Each pinion shaft in a robot's wrist runs on two pairs of angular contact bearings, set back to back. This ring stands between the pairs, on the shaft.

- Shaft: Ø10. Bearings: 10 × 26 × 8; the ring may touch only their inner rings.
- Around it, between the outer rings, stands a second spacer: bore 21, exactly 17.00 mm long.
- A nut on the shaft clamps the inner rings together. Once it is tight, the bearings must be preloaded by 0.01 mm, with no adjustment by the fitter.
- Grease has to pass along the shaft to the gears beyond.
- 1,600 a year.

With bearings back to back, preload comes from an inner spacer that is shorter than the outer one: the nut closes the gap. So this ring is 16.99 mm long against 17.00. The fitter only tightens the nut.

This works only if the two rings of each bearing lie flush. Ordinary 7000A bearings are not ground for that, and one ring can stand out by more than the whole 0.01 mm. The bearings must therefore be ordered universally matched, with zero clearance.

That makes length and parallel ends the only fine sizes. The ring is turned from C45 and both ends are ground, within 0.004 mm. An end out of square would tilt the inner rings.

The bore is 10.1 mm. It slides freely on the shaft, as the clamped ends hold it and not the fit. The outside is Ø14, a wall of about 2 mm, which bears on the inner rings only. It leaves a gap of 3.5 mm to the outer spacer, and the grease flows through that. The outer edges are broken by 0.3 mm so no burr gets between the ground faces.

The part in OpenSCAD (millimetres):

```openscad
// Bearing spacer.

$fn = 96;

SHAFT_SPACER = 17;
PRELOAD = 0.01;

bore = 10.1;
outer = 14;
chamfer = 0.3;
length = SHAFT_SPACER - PRELOAD;

rotate_extrude()
    polygon([
        [bore / 2, 0],
        [outer / 2 - chamfer, 0],
        [outer / 2, chamfer],
        [outer / 2, length - chamfer],
        [outer / 2 - chamfer, length],
        [bore / 2, length]
    ]);
```
